- Turning ring of a wrist compass. The wearer sets a double mark round north on the card; a single mark opposite shows the way back.
- Datum: centre of the case's back face, z toward the dial.
- ABS case: bore 37.9 mm, widening to 39.2 mm below z 2.4; front face at z 4.4, flat out to a diameter of 40.4 mm. The bore has 72 V notches of 120°, reaching radius 19.4.
- Inside it stands a capsule, 34.6 mm across, but only 33.9 from z 1.0 to 3.9, which leaves the click room to bend inward; its top is at z 13.3. It is fitted later, from behind; its ears and the case's back then fill the bore up to z 1.0.
- The card's 25 mm face must be seen from above, and the part of its skirt from z 6.2 to 9.4, from two opposite sides over 80° each.
- Turned both ways by two wet fingers at 1 to 5 N, and must not lift off.
- Top no higher than z 18.
- Sun, salt water, -20 to 60 °C.
- Needed: 100,000 a year.

Grip, marks, click and retention can all be moulded in one ABS piece, which saves a spring and a retaining ring.

The 37.6 mm skirt runs in the bore. Four barbs reach 38.7 mm and catch under the step at z 2.4, with sloped undersides for snapping in. T-shaped slits free four pawls, 0.9 mm thick at the tip and about 1.2 at the root. Their round noses are moulded 0.2 mm too far out, so they press into the notches. I estimate 2.0 to 4.4 N a click, and about 6 N if the plastic runs dry: over the limit, and to be tested.

Above the ring two 84° arcs remain, leaving 96° open on each side for the skirt. Their hoods leave a 30.4 mm opening over the card. A flared grip backs each arc. The marks end at z 15.2.

The bore is 35.2 mm with draft, open from behind for the core and the capsule. Two slides form barbs and pawls.

CAD program (FreeCAD, mm):

```python
"""Bezel."""

import FreeCAD as App
import Part
from FreeCAD import Vector
from math import cos, radians, sin, tan

DRAFT, BLEND, PLAY = 1, 0.25, 0.1
LEAN = tan(radians(DRAFT))
CASE_H = 4.4
CLICKS, NOTCH_R, NOTCH_ANGLE = 72, 19.4, 120  # the detent's notches; their flanks meet
RING_R, RING_IN, RING_Z, WINDOW_Z = 20.2, 17.6, 6.5, 6.2
ARC_ANGLE, ARC_FOOT, ARC_R, ARC_Z = 84, 19.2, 18.7, 14.3
HOOD_R, HOOD_Z, HOOD_UNDER, HOOD_COVE = 15.2, 14.8, 13.6, 1
FLARE_ANGLE, FLARE_R, FLARE_Z, FLARE_BLEND = 48, 20.5, 11.5, 2
SIGHT_W, SIGHT_L, SIGHT_Y, SIGHT_Z, SIGHT_PITCH, SIGHT_DRAFT = 1.2, 2.6, 17.1, 15.2, 2.7, 8
SKIRT_R, SKIRT_Z = 18.8, 1.2
BARB_R, BARB_Z, BARB_LAND, BARB_FROM, BARB_TO = 19.35, 2.2, 0.15, 12, 16
PAWL_ROOT, PAWL_Z, PAWL_SLIT, NOSE_R, PRELOAD = 10, 3.4, 1, 0.5, 0.2  # four pawls; a click takes about 3 N
PAWL_IN, PAWL_ARC = 17.9, 16.4  # the pawls taper from inside, so that the capsule passes them

ORIGIN, AXIS = Vector(0, 0, 0), Vector(0, 0, 1)


def rounded(points, corners, radius):
    """The polygon through the points, rounded at the corners."""
    # upright in the XZ plane; the first point stays sharp
    vertices = [Vector(x, 0, z) for x, z in points]
    count = len(points)
    edges = []
    last = vertices[0]
    for i in range(1, count + 1):
        vertex = vertices[i % count]
        if points[i % count] not in corners:
            edges.append(Part.LineSegment(last, vertex).toShape())
            last = vertex
            continue
        back = (vertices[i - 1] - vertex).normalize()
        ahead = (vertices[(i + 1) % count] - vertex).normalize()
        half = back.getAngle(ahead) / 2
        first = vertex + back * (radius / tan(half))
        middle = vertex + (back + ahead).normalize() * (radius / sin(half) - radius)
        edges.append(Part.LineSegment(last, first).toShape())
        last = vertex + ahead * (radius / tan(half))
        edges.append(Part.Arc(first, middle, last).toShape())
    return Part.Face(Part.Wire(edges))


def slot(length, width, height):
    """A bar along X with round ends, standing on the XY plane."""
    x, r = (length - width) / 2, width / 2
    outline = [
        Part.LineSegment(Vector(-x, -r, 0), Vector(x, -r, 0)),
        Part.Arc(Vector(x, -r, 0), Vector(x + r, 0, 0), Vector(x, r, 0)),
        Part.LineSegment(Vector(x, r, 0), Vector(-x, r, 0)),
        Part.Arc(Vector(-x, r, 0), Vector(-x - r, 0, 0), Vector(-x, -r, 0)),
    ]
    return Part.Face(Part.Wire([curve.toShape() for curve in outline])).extrude(Vector(0, 0, height))


def bezel_bore():
    """The room that the bezel leaves for the capsule."""
    cove = (RING_IN - (HOOD_UNDER - CASE_H) * LEAN, HOOD_UNDER)
    section = rounded([(0, 0), (RING_IN, 0), (RING_IN, CASE_H), cove, (0, HOOD_UNDER)], [cove], HOOD_COVE)
    bore = section.revolve(ORIGIN, AXIS, 360)
    return bore.fuse(slot(2 * PAWL_IN, 2 * PAWL_ARC, CASE_H)).removeSplitter()


lean = (RING_Z - CASE_H) * LEAN

# four barbs
strips = Part.makeCompound([
    Part.makeBox(2 * RING_R, BARB_TO - BARB_FROM, BARB_Z - SKIRT_Z, Vector(-RING_R, y, SKIRT_Z))
    for y in (-BARB_TO, BARB_FROM)
])
bezel = Part.makeCylinder(BARB_R, BARB_Z - SKIRT_Z, Vector(0, 0, SKIRT_Z)).common(strips)

# the pawls' noses, moulded further out than they sit
nose_r = NOTCH_R - NOSE_R / sin(radians(NOTCH_ANGLE / 2)) + PRELOAD
nose_x, nose_y = nose_r * cos(radians(360 / CLICKS)), nose_r * sin(radians(360 / CLICKS))
nose = slot(2 * nose_x + 2 * NOSE_R, 2 * NOSE_R, PAWL_Z - SKIRT_Z)
bezel = bezel.multiFuse([nose.translated(Vector(0, y, SKIRT_Z)) for y in (-nose_y, nose_y)])

# a lead-in on barbs and noses
start = Vector(SKIRT_R - PLAY, 0, SKIRT_Z)
end = start + (Vector(BARB_R, 0, BARB_Z - BARB_LAND) - start) * 2
lead_in = Part.Face(Part.makePolygon([start, Vector(end.x, 0, SKIRT_Z), end, start]))
bezel = bezel.cut(lead_in.revolve(ORIGIN, AXIS, 360))

# skirt, ring and hood
rim, brow, lip = (RING_R - lean, RING_Z), (ARC_R, ARC_Z), (HOOD_R + lean, HOOD_Z)
section = rounded(
    [(HOOD_R, SKIRT_Z), (SKIRT_R, SKIRT_Z), (SKIRT_R, CASE_H), (RING_R, CASE_H), rim,
     (ARC_FOOT, RING_Z), brow, lip, (HOOD_R, HOOD_UNDER)],
    [rim, brow, lip],
    BLEND,
)
bezel = bezel.fuse(section.revolve(ORIGIN, AXIS, 360))

# a flared grip behind each arc
knee = (FLARE_R - lean, WINDOW_Z)
section = rounded([(SKIRT_R, CASE_H), (FLARE_R, CASE_H), knee, (SKIRT_R, FLARE_Z)], [knee], FLARE_BLEND)
flare = section.revolve(ORIGIN, AXIS, FLARE_ANGLE)
for side in 90, 270:
    bezel = bezel.fuse(flare.rotated(ORIGIN, AXIS, side - FLARE_ANGLE / 2))

# the side windows leave two arcs
edge_x, edge_y = 2 * RING_R * sin(radians(ARC_ANGLE / 2)), 2 * RING_R * cos(radians(ARC_ANGLE / 2))
corners = [
    Vector(edge_x, -edge_y, WINDOW_Z),
    Vector(edge_x, edge_y, WINDOW_Z),
    Vector(edge_x / 4, edge_y / 4, WINDOW_Z),
    Vector(edge_x / 4, -edge_y / 4, WINDOW_Z),
]
sill = Part.Face(Part.makePolygon([*corners, corners[0]]))
# leaning both ways gives each flank its draft
spread = HOOD_Z * LEAN / sin(radians(ARC_ANGLE / 2))
window = sill.extrude(Vector(0, spread, HOOD_Z)).fuse(sill.extrude(Vector(0, -spread, HOOD_Z)))
bezel = bezel.cut(window).cut(window.rotated(ORIGIN, AXIS, 180))

# the double mark and the single one
sight_h = SIGHT_Z - ARC_Z
inset = sight_h * tan(radians(SIGHT_DRAFT))
sight = Part.makeWedge(
    -SIGHT_W / 2, 0, -SIGHT_L / 2, -SIGHT_L / 2 + inset, -SIGHT_W / 2 + inset,
    SIGHT_W / 2, sight_h, SIGHT_L / 2, SIGHT_L / 2 - inset, SIGHT_W / 2 - inset,
).rotated(ORIGIN, Vector(1, 0, 0), 90)
bezel = bezel.multiFuse([
    sight.translated(Vector(x, y, ARC_Z))
    for x, y in [(-SIGHT_PITCH / 2, SIGHT_Y), (SIGHT_PITCH / 2, SIGHT_Y), (0, -SIGHT_Y)]
])

# a T frees two pawls in each flank of the skirt; either way, one leads and one trails
slit = rounded(
    [(-PAWL_SLIT / 2, 0), (PAWL_SLIT / 2, 0), (PAWL_SLIT / 2, PAWL_Z), (PAWL_ROOT, PAWL_Z),
     (PAWL_ROOT, CASE_H), (-PAWL_ROOT, CASE_H), (-PAWL_ROOT, PAWL_Z), (-PAWL_SLIT / 2, PAWL_Z)],
    [(PAWL_ROOT, PAWL_Z), (-PAWL_ROOT, PAWL_Z)],
    PAWL_SLIT / 2,
)
slit = slit.rotated(ORIGIN, AXIS, 90).translated(Vector(-RING_R, 0, 0))
bezel = bezel.cut(slit.extrude(Vector(2 * RING_R, 0, 0)))
bezel = bezel.cut(bezel_bore())

result = bezel.removeSplitter()
Part.show(result)
```
